Needed: the top of a rack-mounted fibre panel with a drawer inside, 3,000 a year. It stays on while people reach in from the front. Datum: centre of width, front of the rack ears, underside of the panel.

- Top face at z 88, no screws on it.
- Housing walls: inner faces 427.6 mm apart, rear inner face at y 278.8, tops at z 80.
- M3 screws come through the walls at z 70: sides at y 60 and 250, rear at x ±90.
- Drawer slides along both walls, tops at z 61.5.
- Nuts for the rack ears stand 2 mm inside the walls at y 13 and 29, up to z 73.
- The drawer's sides reach z 85.5 at x ±200.6. Its port plate, x ±199, reaches z 83.2 with its face at y 21 when shut.
- Fingers must reach the ports from above, and hands will rub on the front edge.

A shallow pan, upside down, meets this: 1.2 mm DC01, laser cut, folded and powder coated. It is 427 mm wide, which leaves 0.3 mm a side for coat and bend tolerance. Its skirt is 26.5 mm deep, so it stands on the slides at z 61.5 and the screws only have to hold it there. Over the front 38 mm the skirt is cut back to 13 mm and passes 2 mm above the ear nuts. Clinch nuts in the skirt take the six screws.

A notch 377 mm wide and 21 mm deep opens the space above the ports. A raw laser edge there would cut fingers, and the long front edge would be limp, so 335 mm of it is folded back as an open hem, 14 mm deep and 3.6 mm thick. Its underside clears the port plate by 1.2 mm. The hem is folded first, while the sheet is still flat.

The hem stops 21 mm short of each end of the notch. There, and along the notch's two sides, a raw laser edge would still cut fingers, and so would square front corners at x ±188.5. These two corners therefore have a 3 mm radius, and all bare edges along the front and round the notch, the hem's ends among them, are rounded to 0.3 mm on both faces. This is done in the flat blank, before the hem is folded and ahead of the powder coat. The clinch nuts' holes keep their sharp edges, because the nuts need that metal to grip. The model has the round corners; the 0.3 mm rounding is a note on the drawing.

The model, in FreeCAD:

```python
"""Cover. Its skirt drops inside the base's walls and stands on the slides, clear of the ears' screws."""

import FreeCAD as App
import Part
from FreeCAD import Vector

sheet = 1.2
bend_r, corner_r, small_r = 1.2, 3, 1
relief, corner_gap = 3, 0.5  # where two bends meet
nest = 0.3  # play a side between nested folds, for the coat and the bend tolerance
M3 = 3
clinch_hole = {M3: 4.2}
height = 88
ear_leg = 38
width, depth = 430, 280
notch_w = 377
recess = 21
cover_w, cover_d, hem_l = width - 2 * (sheet + nest), depth - sheet, 335
hem_r = 1.5 * sheet  # the hem is left open by one thickness
hem_w, base_h, short_skirt = 14, 80, 13
cover_screw_x, cover_screw_y, cover_screw_z = 90, (60, 250), 70
slide_h = 35

X, Y, Z = Vector(1, 0, 0), Vector(0, 1, 0), Vector(0, 0, 1)


def block(w, d, h, x=0, y=0, z=0):
    """A box centred on x and y that stands on z."""
    return Part.makeBox(w, d, h, Vector(x - w / 2, y - d / 2, z))


def edges_along(shape, axis, low, high):
    """The straight edges along an axis that have their middle between two corners."""
    box = App.BoundBox(*low, *high)
    return [
        e
        for e in shape.Edges
        if isinstance(e.Curve, Part.Line)
        and e.Curve.Direction.cross(axis).Length < 1e-6
        and box.isInside(e.CenterOfMass)
    ]


def round_top(box, r):
    """Rounds the top edges of a box, all but the front one."""
    top, front = box.BoundBox.ZMax, box.BoundBox.YMin
    edges = [
        e for e in box.Edges if e.CenterOfMass.z > top - 0.1 and e.CenterOfMass.y > front + 0.1
    ]
    return box.makeFillet(r, edges)


# A sheet with three sides folded down; the corners are relieved and left open.
skirt = (height - slide_h) / 2
slit = 2 * (sheet + corner_gap)
outside = Part.makeBox(cover_w, cover_d, skirt, Vector(-cover_w / 2, 0, height - skirt))
inside = Part.makeBox(
    cover_w - 2 * sheet,
    cover_d - sheet,
    skirt - sheet,
    Vector(sheet - cover_w / 2, 0, height - skirt),
)
part = round_top(outside, bend_r + sheet).cut(round_top(inside, bend_r))
for x in (-cover_w / 2, cover_w / 2):
    part = part.cut(block(2 * relief, 2 * relief, 2 * relief, x, cover_d, height - relief))
    part = part.cut(block(slit, slit, 2 * height, x, cover_d))

# a short skirt beside the ears
part = part.cut(block(width, 2 * ear_leg, height - short_skirt))
part = part.makeFillet(
    corner_r, edges_along(part, X, (-width, -1, 0), (width, ear_leg + 1, base_h))
)

# the notch leaves room for fingers above the ports
notch = block(notch_w, 2 * recess, height)
notch = notch.makeFillet(
    small_r, edges_along(notch, Z, (-width, -depth, 0), (width, depth, height))
)
hem_gap = block(hem_l, 2 * (recess + hem_r), height)
part = part.cut(notch).cut(hem_gap)
for x in (-(hem_l + sheet) / 2, (hem_l + sheet) / 2):  # a relief at each end of the hem
    part = part.cut(block(sheet, 2 * (recess + relief), height, x))

# the notch's front corners are round, for the hands that reach in
# (all bare edges here are also rounded to 0.3 in the flat blank, which isn't modelled)
part = part.makeFillet(
    corner_r,
    edges_along(part, Z, (-notch_w / 2 - 1, -1, 0), (notch_w / 2 + 1, 1, height)),
)


# the hem stiffens and rounds the notch's edge
def hem_point(y, z):
    """A point of the hem's profile, from the middle of its bend's front."""
    return Vector(-hem_l / 2, recess + y, height - hem_r + z)


outer_top, outer_low = hem_point(hem_r, hem_r), hem_point(hem_r, -hem_r)
inner_top, inner_low = hem_point(hem_r, hem_r - sheet), hem_point(hem_r, sheet - hem_r)
end_top, end_low = hem_point(hem_w, hem_r), hem_point(hem_w, -hem_r)
end_inner_top, end_inner_low = hem_point(hem_w, hem_r - sheet), hem_point(hem_w, sheet - hem_r)
profile = [
    Part.LineSegment(end_top, outer_top),
    Part.Arc(outer_top, hem_point(0, 0), outer_low),
    Part.LineSegment(outer_low, end_low),
    Part.LineSegment(end_low, end_inner_low),
    Part.LineSegment(end_inner_low, inner_low),
    Part.Arc(inner_low, hem_point(sheet, 0), inner_top),
    Part.LineSegment(inner_top, end_inner_top),
    Part.LineSegment(end_inner_top, end_top),
]
hem = Part.Face(Part.Wire([c.toShape() for c in profile])).extrude(X * hem_l)
part = part.fuse(hem).removeSplitter()

screw_r = clinch_hole[M3] / 2
side_screws = [
    Part.makeCylinder(screw_r, width, Vector(-width / 2, y, cover_screw_z), X)
    for y in cover_screw_y
]
back_screws = [
    Part.makeCylinder(screw_r, 3 * sheet, Vector(x, depth, cover_screw_z), -Y)
    for x in (-cover_screw_x, cover_screw_x)
]

result = part.cut(side_screws + back_screws)
Part.show(result)
```
